A tilting camera cradle on an underwater vehicle is driven from one side. On the other it is carried by this part, which turns on a fixed hollow journal. Measure in mm from the tilt axis.

- Journal: 25.84 across, 16.3 long, anodised aluminium, with a shoulder 30 across at its outer end. It is the inboard end of a trunnion, bored 21, with a slot 6 wide all along its underside for the leads.
- Cradle: flat seat 18 above the axis, in a pocket 58 long. Its two 5.5 holes are 19 either side of the axis and 8 inboard of the cradle's side face.
- Two finished leads, 3.9 and 4.5 thick with plugs already moulded on, run through the journal. They must go in sideways.
- Motion: 90° each way at 6 rpm, under water and without grease.
- Load: 50 N, half the tilting weight when the vehicle is hoisted in a swell.
- Yearly need: 40.

Acetal runs on anodised aluminium in sea water without grease, so the cheek is its own bearing and needs no bush. It is milled from plate, 16 mm thick, which fills the journal's length with 0.3 mm of end play. The bore is 26 mm, for 0.16 mm of running play.

The plugs are too big for the journal, so a 6 mm slot runs from the bore up to the cradle's seat. The leads are laid in through it, and the cradle closes it once screwed on. The weight hangs on the top of the bore, where the slot is. About 20 mm of width still bears, and 50 / (20 x 16) = 0.16 MPa is very little.

Two M5 holes, 13.5 mm deep, enter from the seat at ±19 mm and stay 4 mm clear of the bore. The lower corners are rounded at 18 mm, and 7 mm of material stays under the bore.

The model, in build123d:

```python
"""Idler cheek."""

from build123d import *

def four(x, y):
    return [(x, y), (-x, y), (-x, -y), (x, -y)]


def oblong(x0, x1, y0, y1, radius):
    return [(x0, y0, radius), (x1, y0, radius), (x1, y1, radius), (x0, y1, radius)]


SUNK_HEAD = 2.24  # ISO 10642: head over thread
CRADLE_X = 50
TRUNNION_D = 26
CHEEK_T = 16
LEAD_GATE = 6  # the finished leads are laid into trunnion and idler cheek through a slot this wide
CHEEK_SCREWS = four(CRADLE_X - CHEEK_T / 2, 19)
CHEEK_TOP = 18
CUT = Mode.SUBTRACT
BELOW = (Align.CENTER, Align.CENTER, Align.MAX)
UP = (0, 0, 1)
AFT = (0, 1, 0)


def on(point, normal=UP):
    """A place at a point of a face, with z along the face's normal."""
    return Location(Plane(origin=point, z_dir=normal))


def outline(corners, plane=Plane.XY):
    """A sketch through corners (u, v). A third number rounds that corner, or chamfers it if negative."""
    area = sum(a[0] * b[1] - b[0] * a[1] for a, b in zip(corners, [*corners[1:], corners[0]]))
    with BuildSketch(plane) as sketch:
        Polygon(*[c[:2] for c in (corners if area > 0 else corners[::-1])], align=None)
        for u, v, size in (c for c in corners if len(c) > 2 and c[2]):
            corner = sketch.vertices().sort_by_distance((u, v, 0))[0]
            if size > 0:
                fillet(corner, size)
            else:
                chamfer(corner, -size)
    return sketch.sketch


def slab(corners, z0, z1, mode=Mode.ADD, plane=Plane.XY):
    """Feature: extrudes an outline from z0 to z1 along its plane's normal."""
    extrude(outline(corners, plane.offset(z0)), z1 - z0, dir=plane.z_dir, mode=mode)


def holes(places, diameter, depth, counterbore=None, sunk_for=None):
    """Feature: holes into the faces at these places, with a counterbore (diameter, depth) or the countersink of a screw size."""
    with Locations(*places):
        Cylinder(diameter / 2, depth, align=BELOW, mode=CUT)
        if counterbore:
            Cylinder(counterbore[0] / 2, counterbore[1], align=BELOW, mode=CUT)
        if sunk_for:
            rim = SUNK_HEAD * sunk_for / 2
            Cone(diameter / 2, rim, rim - diameter / 2, align=BELOW, mode=CUT)


def cheek(bore):
    """Feature: a cheek lying flat, with y toward the cradle."""
    slab([(26, CHEEK_TOP), (-26, CHEEK_TOP), (-26, -20, 18), (26, -20, 18)], 0, CHEEK_T)
    holes([on((0, 0, CHEEK_T))], bore, CHEEK_T)
    holes([on((y, CHEEK_TOP, CHEEK_T / 2), AFT) for _, y in CHEEK_SCREWS[1:3]], 5, 13.5)


with BuildPart() as part:
    cheek(TRUNNION_D)
    slab(oblong(-LEAD_GATE / 2, LEAD_GATE / 2, 0, CHEEK_TOP, 0), 0, CHEEK_T, CUT)  # the cradle shuts it

result = part.part
```
